A laser scanner hangs head down at a corner of our robot, and shoes can reach it from below. Design the shield under it. Datum: scanner axis; x outboard, y towards mid-robot, z from the floor.

The scanner's head is 94 across and ends at z 161. The steel floor's underside is at z 186. It is cut away within 51 of the axis and has 4.5 mm holes at (−61, 1) and (−79, 1). A bodywork cut-out of radius 55 surrounds the scanner, and inboard of it the bodywork's rim lies at y −16. A suspension arm ends at y 51, between x −41 and −1, and swings through the shield's height. A castor's hood rises to z 146 below, and its swivel head, beyond y 36, to z 154.

Allow for a 20 N knock at the outer edge and regular disinfectant. We need 100 a year.

The shield has 15 mm between castor and scanner. A 9 mm dish from z 150 to 159 uses it, with 2 left above and nearly 4 below.

The dish has a radius of 53, which reaches 6 past the head and stays 2 inside the bodywork. A full circle would reach y 53 and meet the arm's end at 51 and, before that, the castor's swivel head, so I cut it flat at y 35. That leaves the last 12 of the head bare on this side.

The floor is open above the head, so the dish hangs from one side. A 26 wide neck leads to a riser that reaches the floor at z 186. It has two M4 threads, 14 deep, for screws from above. A 20 N knock acts 107 from the riser: 2.1 N m on a 26 × 9 section, or 6 MPa.

Acetal takes that, doesn't rust and cuts cleanly. Alcohol and quaternary disinfectants don't harm it, but chlorine bleach and peracetic acid do, so they must be kept off it. At 100 a year I mill dish and riser as one piece from above, then face off the grip.

Stiffness sets the thickness, not strength. At 2800 MPa, a bar of 26 × 7 all the way would rise 3.9 under the knock. A 7 mm dish is wider than that and would rise about 2, which is the whole gap, so a shoe could press it against the scanner. At 9 thick, even the plain bar rises only 1.8.

The model, in OpenSCAD:

```openscad
// Scanner guard. The scanner's axis is x = y = 0; z = 0 is the underside of the dish, 150 above the floor that the robot drives on.

$fn = 180;
eps = 0.01;

FLOOR_Z = 186;
DISH_R = 53;
DISH_LOW = 150;
DISH_T = 9;  // thick enough that a knock doesn't lift it to the scanner
DISH_FLAT = 35;
DISH_FILLET = 8;
DISH_RISER = [-88, -12, -51, 14];  // x0, y0, x1, y1
RISER_FILLET = 4;
DISH_SCREWS = [[-61, 1], [-79, 1]];
TAP_DRILL = 3.3;  // M4
GUARD_THREAD = [4, 14, 17];  // size, depth of the thread, depth of the drill


module span(x0, y0, x1, y1, radius) {
    hull()
        for (x = [x0 + radius, x1 - radius], y = [y0 + radius, y1 - radius])
            translate([x, y]) circle(radius);
}

// Blind hole down from z = 0: d as far as the thread goes, then the drill with its point.
module threaded(d, depth, drilled) {
    tip = TAP_DRILL / 2 / tan(59);
    rotate_extrude()
        polygon([
            [0, eps], [d / 2, eps], [d / 2, -depth],
            [TAP_DRILL / 2, -depth], [TAP_DRILL / 2, -drilled],
            [0, -drilled - tip]
        ]);
}

// Inner corner between the disc and the riser's side at y; side is the direction away from the riser.
module neck_fillet(y, side) {
    cy = y + side * DISH_FILLET;
    cx = -sqrt(pow(DISH_R + DISH_FILLET, 2) - cy * cy);
    difference() {
        polygon([[0, 0], [cx, cy], [cx, y]]);
        translate([cx, cy]) circle(DISH_FILLET);
    }
}

module dish_outline() {
    // disc with a flat, its two corners rounded
    offset(r = DISH_FILLET) offset(delta = -DISH_FILLET)
        difference() {
            circle(DISH_R);
            translate([-DISH_R - 1, DISH_FLAT]) square([2 * DISH_R + 2, DISH_R]);
        }

    // neck from the disc into the riser
    translate([DISH_RISER[0] + RISER_FILLET, DISH_RISER[1]])
        square([-DISH_RISER[0] - RISER_FILLET, DISH_RISER[3] - DISH_RISER[1]]);
    neck_fillet(DISH_RISER[1], -1);
    neck_fillet(DISH_RISER[3], 1);
}

module riser_outline() {
    span(DISH_RISER[0], DISH_RISER[1], DISH_RISER[2] - 3, DISH_RISER[3], RISER_FILLET);
}

module scanner_guard() {
    difference() {
        union() {
            linear_extrude(DISH_T) dish_outline();
            linear_extrude(FLOOR_Z - DISH_LOW) riser_outline();
        }
        for (p = DISH_SCREWS)
            translate([p[0], p[1], FLOOR_Z - DISH_LOW])
                threaded(GUARD_THREAD[0], GUARD_THREAD[1], GUARD_THREAD[2]);
    }
}

scanner_guard();
```
